- Hangs a spray nozzle's rod under a drone's motor pod, at a fixed angle, since the nozzle's flat fan must not turn.
- Datum: underside of the pod's cover, z = 0, on the rod's axis.
- Cover: 3 mm thick, with a central countersunk hole for an M4 × 12 screw from above, and a 3 mm hole 7.2 mm off the axis for a spring pin 8 mm long, flush with the cover's top.
- Rod: carbon tube, 16 mm outside and 14 mm inside; its top end stands at z = −10.
- Worst load: crop pushes the nozzle sideways with 20 N, 248 mm below the cover.
- Room: screw heads under the cover begin 12 mm from the axis.
- Spray and rinsing water.
- 1,200 a year.

The push bends the joint at the cover with 20 × 0.248 = 5 N m, so the socket needs a broad face at the top and a long grip below.

The face is 21 mm across, the most that clears the screw heads comfortably. Tipping on its edge, it loads the M4 screw with 4,960 / 10.5 = 470 N. The thread runs through a 10 mm web, and the screw reaches 9 mm into it.

The rod is held over 46 mm, nearly three times its diameter, in a 16.12 mm bore that leaves 0.06 mm for adhesive all round. The wall is 2.4 mm. The mouth is chamfered inside to start the rod and outside against snagging.

One screw would let the nozzle turn, so a 3 mm hole beside it takes the pin. It is 6 mm deep for the 5 mm that reach in.

The body is turned from 6061-T6 and anodised; a jig places the pin's hole.

The part in build123d (millimetres):

```python
"""Rod socket."""

from build123d import *

LEAD_IN = 0.5
COVER_T = 3
BOND = 0.06
ROD_D = 16
ROD_SOCKET_D = 21
ROD_SOCKET_L = 56
ROD_SOCKET_WEB = 10
NOZZLE_PIN_D = 3
KEY_X = 7.2
KEY_L = 8
CUT = Mode.SUBTRACT


def holes(places, d, depth):
    """Holes that run along -z of each place, from just above it."""
    add([Solid.make_cylinder(d / 2, depth + 1, Plane(place * Pos(0, 0, -depth))) for place in places], mode=CUT)


def outline(points, radii=None, plane=Plane.XY):
    """A closed polygon; radii gives the corners that are rounded, by their number."""
    with BuildSketch(plane) as sketch:
        with BuildLine():
            Polyline(*points, close=True)
        make_face()
        for k, radius in (radii or {}).items():
            fillet(sketch.vertices().sort_by_distance(Vector(*points[k]))[0], radius)
    return sketch.sketch


def spin(points, mode=Mode.ADD, place=Location()):
    """Revolves a polygon of (radius, z) about z."""
    add(place * Solid.revolve(outline(points, plane=Plane.XZ).face(), 360, Axis.Z), mode=mode)


def rod_socket_profiles():
    """Its outside and its bore, each from the mouth to the web."""
    r, bore = ROD_SOCKET_D / 2, (ROD_D + 2 * BOND) / 2
    return ([(r - 1, -ROD_SOCKET_L), (r, 1 - ROD_SOCKET_L), (r, 0)], [(bore + LEAD_IN, -ROD_SOCKET_L), (bore, LEAD_IN - ROD_SOCKET_L), (bore, -ROD_SOCKET_WEB)])


outside, bore = rod_socket_profiles()
with BuildPart() as part:
    spin([*outside, (0, 0), (0, -ROD_SOCKET_WEB), *bore[::-1]])
    holes([Location()], 4, ROD_SOCKET_WEB)
    holes([Pos(KEY_X, 0, 0)], NOZZLE_PIN_D, KEY_L - COVER_T + 1)

result = part.part
```
